Behind an opening 75 mm wide and 34 mm high in a cart's rear panel, infrared receivers look for the beams of a charging dock, and an emitter answers. The opening needs a cover that passes infrared, hides the circuit board and keeps out dust. From the opening's centre, four M3 screws come through the panel on a pattern 90 mm wide and 52 mm high. Behind the cover the same screws enter spacers, 5.5 mm across flats, that carry the board. Another fitting on the panel's inside begins 35 mm below the centre. The screws are 8 mm long under the head, the panel is 1.2 mm thick, and the spacers need at least 4 mm of thread. It is used indoors and carries only the light board; 200 a year.

Infrared has to pass and visible light should not, which points to black infrared-passing acrylic. A flat sheet behind the panel does the job, and laser cutting leaves clean edges without a tool.

At 102 x 64 mm the cover overlaps the opening by 13.5 mm at each side and 15 mm above and below, enough to carry the screws and close the gap to dust. Its lower edge is 32 mm from the centre, 3 mm clear of the fitting below.

The thickness is 2 mm. With the 1.2 mm panel, an 8 mm screw then has 4.8 mm left for the spacer's thread. The four holes are 3.4 mm, so the screws don't press on the acrylic, and 4.3 mm of material remains to the nearest edge. The corners are rounded to 3 mm.

The model, in CadQuery:

```python
"""Infrared window."""

import cadquery as cq

CLEAR = {3: 3.4, 4: 4.5, 5: 5.5, 6: 6.6, 8: 9}  # clearance holes, ISO 273
IR_PITCH = (90, 52)
IR_PLATE = (102, 64)
IR_T = 2
BOARD_R = 3

result = (
    cq.Workplane("XY")
    .box(*IR_PLATE, IR_T, centered=(True, True, False))
    .edges("|Z")
    .fillet(BOARD_R)
    .faces(">Z")
    .workplane(origin=(0, 0, IR_T))
    .rarray(*IR_PITCH, 2, 2)
    .hole(CLEAR[3])
)
```
